Three of these on each energy meter pass a finger's push through the front cap to a small switch; 90,000 a year, V0. Heights are from the top of the switch's plunger at rest.

- Plunger 3.5 mm diameter, travel 0.25, force 1.6 N. It returns by itself.
- Switch body, 6 mm square, top at -3.5.
- Cap: hole 6.8 mm diameter, underside of the roof at -0.75.
- A flexible film over the cap has its inner face at +1.25 over the button and must not be loaded at rest.
- The button drops into the cap from inside before the switch arrives, and may not fall out of the front.

A loose cap over the plunger is enough, since the switch supplies the return. It is moulded in PC-ABS V0.

The stem is 6.4 mm across, 0.2 clear of the hole all round, and its top stands at +1.0, a quarter of a millimetre under the film. A flange 8.4 mm wide cannot pass the 6.8 mm hole, so the button stays in the cap. The flange lies 0.4 mm below the roof; touching it would leave the switch half pressed when tolerances add up.

A 3.9 mm bore from below takes the plunger and centres the button on it. It also leaves walls of 1.0 to 1.25 mm, so the face does not sink in moulding. The flange's underside stays 1.3 mm above the switch body, well over the 0.25 mm stroke. The top edge is rounded 0.4 mm, to be kind to the film.

The part in CadQuery (millimetres):

```python
"""Button. Its origin is where it rests on the switch."""

import cadquery as cq

HEIGHT = 63
FILM_T = 0.254
FACE_Z = HEIGHT - FILM_T  # floor of the film's recess
PANE_T = 1.5
ROOF_Z = FACE_Z - PANE_T
BUTTON_D = 6.4
BUTTON_T, BUTTON_FLOAT = 1, 0.4
DISPLAY_Z = 55
SWITCH_H = 7

flange_z = ROOF_Z - BUTTON_FLOAT - 1 - DISPLAY_Z - SWITCH_H
flange = cq.Workplane("XY", origin=(0, 0, flange_z)).circle(BUTTON_D / 2 + 1).extrude(1)
cap = (
    cq.Workplane("XZ")
    .polyline(
        [
            (0, flange_z),
            (BUTTON_D / 2, flange_z),
            (BUTTON_D / 2 - 0.05, BUTTON_T),
            (0, BUTTON_T),
        ]
    )
    .close()
    .revolve(360, (0, 0, 0), (0, 1, 0))
)
button = (
    flange.union(cap)
    .faces(">Z")
    .edges()
    .fillet(0.4)
    .cut(cq.Workplane("XY").circle(1.95).extrude(flange_z))
)

result = button
```
